Four upright posts guide the lifting deck of a mobile robot, and each needs a foot that holds it square to the frame.

Measure heights from the machined seat on the frame. The seat has a 30 mm bore through a 7 mm plate, and four M6 threads on a 56 mm circle at 45°; the machined face is 74 mm across. The post is 25 mm hardened shaft with an M8 thread in its lower end. A 10 mm thick rubber ring, 40 mm outside, lies round the post with its underside at 51 mm, and catches the deck if it overruns at the bottom.

With the deck up, its guide bush is centred at about 150 mm. An emergency stop can push one post sideways there with 1.4 kN. The post must be replaceable. We build 800 a year.

A side push high on the post becomes a bending moment at the foot, so the foot needs a deep socket and a wide base. Both are round, so it is turned from 6061 bar.

The socket is 25.02 mm wide and 40 mm deep, and holds the post square by its length. An M8 countersunk screw from below pulls the post down onto the socket's floor. Its head sinks into the pilot's end, so it doesn't stand out below the 7 mm plate, and one screw frees the post.

The boss round the socket is 38 mm in diameter and ends at 51 mm, where it carries the rubber ring. At its root the moment is 1.4 kN x 139 mm = 195 N m, about 45 MPa on the 38/25 mm tube, well within 6061-T6.

The flange is 70 mm wide and 11 mm thick, with four M6 holes on the 56 mm circle, outside the boss. A 29.95 mm pilot, 4 mm long, puts the post's axis on the machined bore.

The part in FreeCAD (millimetres):

```python
"""Post foot."""

import math
import FreeCAD as App
import Part
from FreeCAD import Vector

Z_BRIDGE = 80
GUIDE_D = 25
GUIDE_FLANGE_T = 8
Z_SLEEVE = 148
SEAT_CUT = 1
SPIGOT_PLAY = 0.05
Z_SEAT = Z_BRIDGE - SEAT_CUT
FOOT_D, FOOT_T, FOOT_BOSS, FOOT_PCD, FOOT_PILOT, PAD_T = 70, 11, 38, 56, (30, 4), 10
Z_PAD = Z_SLEEVE - GUIDE_FLANGE_T - PAD_T
CLEAR = {3: 3.4, 4: 4.5, 5: 5.5, 6: 6.6, 8: 9, 10: 11}
SUNK_HEAD = 2.24  # x d


def ring(pcd, count, start=0):
    turns = [math.radians(start + 360 * k / count) for k in range(count)]
    return [(pcd / 2 * math.cos(t), pcd / 2 * math.sin(t)) for t in turns]


FOOT_SCREWS = ring(FOOT_PCD, 4, 45)


def section(steps):
    """Half section of a turned piece, from corners (diameter, height) or (diameter, height, chamfer)."""
    corners = [Vector(d / 2, 0, z) for d, z, *_ in steps]
    points = []
    for i, (d, z, *size) in enumerate(steps):
        corner = corners[i]
        if size:
            for neighbour in (corners[i - 1], corners[(i + 1) % len(corners)]):
                points.append(corner + (neighbour - corner).normalize() * size[0])
        else:
            points.append(corner)
    return Part.Face(Part.makePolygon(points + points[:1]))


top, pilot, depth = Z_PAD - Z_SEAT, FOOT_PILOT[0] - SPIGOT_PLAY, FOOT_PILOT[1]
profile = section([(CLEAR[8], -depth), (pilot, -depth, 0.5), (pilot, 0), (FOOT_D, 0, 0.5), (FOOT_D, FOOT_T, 0.5), (FOOT_BOSS, FOOT_T), (FOOT_BOSS, top, 0.5),
                   (GUIDE_D + 0.02, top, 0.5), (GUIDE_D + 0.02, FOOT_T), (CLEAR[8], FOOT_T)])
part = profile.revolve(Vector(0, 0, 0), Vector(0, 0, 1), 360)

screws = [Part.makeCylinder(CLEAR[6] / 2, FOOT_T, Vector(x, y, 0)) for x, y in FOOT_SCREWS]
countersink = Part.makeCone(SUNK_HEAD * 8 / 2, 0, SUNK_HEAD * 8 / 2, Vector(0, 0, -depth))

result = part.cut(screws + [countersink])
Part.show(result)
```
